When a robot's elbow overruns, a post under the forearm hits the side of the inner link. This part is the post's outer shell, the face that takes the hit.

Heights are measured down from the forearm's underside; the post's axis is 92 mm from the elbow axis.

- Inside sits a urethane bush, 22 mm outside and 26 mm long, from 3 to 29 mm down. A steel core in the bush ends 27 mm down. The shell rides on the bush alone and must be free to move as it gives.
- The link's top is 27 mm down, with a 0.5 mm edge chamfer. Its flank is 47.5 mm from its centreline.
- Contact must come after 138° of elbow travel and before 141°.
- Blows of 10 J should do no harm; the worst is 35 J at about 10 kN.
- It is visible, indoors, and can't rely on paint where it is struck.
- One per robot, 300 a year.

Contact angle fixes the outside. At 138° the link's flank is 92 × sin 42° − 47.5 = 14.1 mm from the post's axis, and at 141° it is 10.4 mm. A radius of 12.5 mm meets it at about 139°, and leaves a 1.6 mm wall round the bush.

The shell is a plain cup turned from brass bar. C360 cuts easily and needs no coating that a blow could chip.

The bore is 21.8 mm, so the 22 mm bush is squeezed by 0.2 mm and holds the cup without a screw. The open end stops 1 mm below the forearm, which lets the cup shift before metal meets metal. The floor is 3 mm thick, and its inside lies 2 mm below the core's end.

The cup reaches 32 mm down. It overlaps the link's flank by 5 mm, or 4 mm after the chamfers on both pieces. That is a short contact, and a hard blow will mark both pieces.

The part in CadQuery (millimetres):

```python
"""Stop post."""

import cadquery as cq

LEAD_IN, EDGE = 0.5, 0.3  # chamfers on seats, and on other turned edges
POST_D = 25
POST_L = 32
POST_GAP = 1
POST_FLOOR = 3
POST_BUSH_D = 22
POST_PINCH = 0.2
POST_BORE = POST_BUSH_D - POST_PINCH

post = (
    cq.Workplane("XY", origin=(0, 0, -POST_L))
    .circle(POST_D / 2)
    .extrude(POST_L - POST_GAP)
    .faces("<Z").edges().chamfer(LEAD_IN)
    .faces(">Z").edges().chamfer(EDGE)
    .faces(">Z").workplane()
    .hole(POST_BORE, POST_L - POST_GAP - POST_FLOOR)
    .faces(">Z").edges(cq.selectors.RadiusNthSelector(0)).chamfer(LEAD_IN)
)

result = post
```
